- Two in each toy gear motor pass the drive on, each slowing it by 3:1.
- Datum: the plane between its driven and its driving teeth; positive is toward the output.
- Runs on a 2 mm steel pin, in a space 8.1 mm long.
- Driven by a pinion of 10 teeth, module 0.5, profile shift +0.3, on an axis 10 mm away. The pinion covers at least -2.5 to -0.2 mm.
- Drives a wheel of 30 teeth, module 0.5, shift -0.3, also 10 mm away, from 2.7 to 5.2 mm.
- Torque: 0.02 N m with the motor stalled, 0.04 N m when a child catches the moving output.
- Greased or dry, indoors, quiet enough for a classroom.
- 20,000 a year.

A 3:1 step from 10 teeth asks for a 30-tooth wheel, and the next step for a 10-tooth pinion. I mould both as one piece in acetal, which runs on steel without a bush.

The pinion is the weak end. At 0.04 N m and 2.5 mm radius its teeth carry 16 N over a 2.5 mm face: 16 / (2.5 x 0.5 x 0.3) = 43 MPa, against about 65 at yield. I shift its teeth outward by 0.3 modules so that their feet stay thick, and round the roots. The wheel is shifted inward by the same amount, which keeps the axes 10 mm apart.

The wheel is 2.5 mm thick and the pinion 5.2 mm long, 7.7 mm together, so 0.4 mm of end play remains. The bore is 2.12 mm and leaves almost 1 mm of plastic under the pinion's teeth.

A ring 1 mm deep is cored from the wheel's face, which evens the wall and sinks the gate's mark.

The part in FreeCAD (millimetres):

```python
"""Double gear."""

import math
import FreeCAD as App
import Part
from FreeCAD import Vector

MODULE, PINION_TEETH, WHEEL_TEETH, SHIFT, BACKLASH = 0.5, 10, 30, 0.3, 0.1  # three of the four stages, 81 : 1 in all
PINION_L = 5.2
WHEEL_L = 2.5
GEAR_RECESS, WHEEL_RECESS = (4.8, 10.8), 1  # between a wheel's hub and rim
PIN_D = 2
PIN_PLAY = 0.12


def teeth(module, count, shift):
    """A spur gear of 20 degrees with round roots, and a tooth on its x axis."""
    pressure = math.radians(20)
    pitch = module * count / 2
    base, tip = pitch * math.cos(pressure), pitch + module * (0.95 + shift)
    root = pitch - module * (1.25 - shift)
    thick = module * (math.pi / 2 + 2 * shift * math.tan(pressure)) - BACKLASH / 2
    involute = lambda a: math.tan(a) - a
    half = lambda r: thick / (2 * pitch) + involute(pressure) - involute(math.acos(min(base / r, 1)))
    polar = lambda r, a: Vector(r * math.cos(a), r * math.sin(a), 0)
    foot = max(base, root + module * 0.45)
    flank = [foot, (foot + tip) / 2, tip]
    step = 2 * math.pi / count
    edges = []
    for a in (k * step for k in range(count)):
        for points in (
            [polar(r, a - half(r)) for r in flank],
            [polar(tip, a + side * half(tip)) for side in (-1, 0, 1)],
            [polar(r, a + half(r)) for r in flank[::-1]],
            [polar(foot, a + half(foot)), polar(root, a + step / 2), polar(foot, a + step - half(foot))],
        ):
            edges.append(Part.Arc(*points).toShape())
    return Part.Face(Part.Wire(edges))


wheel = teeth(MODULE, WHEEL_TEETH, -SHIFT).extrude(Vector(0, 0, -WHEEL_L))
pinion = teeth(MODULE, PINION_TEETH, SHIFT).extrude(Vector(0, 0, PINION_L))
part = wheel.fuse(pinion)

bottom = Vector(0, 0, -WHEEL_L)
recess = Part.makeCylinder(GEAR_RECESS[1] / 2, WHEEL_RECESS, bottom)  # cored
recess = recess.cut(Part.makeCylinder(GEAR_RECESS[0] / 2, WHEEL_RECESS, bottom))
part = part.cut(recess)
part = part.cut(Part.makeCylinder((PIN_D + PIN_PLAY) / 2, WHEEL_L + PINION_L + 2, Vector(0, 0, -WHEEL_L - 1)))

result = part
Part.show(result)
```
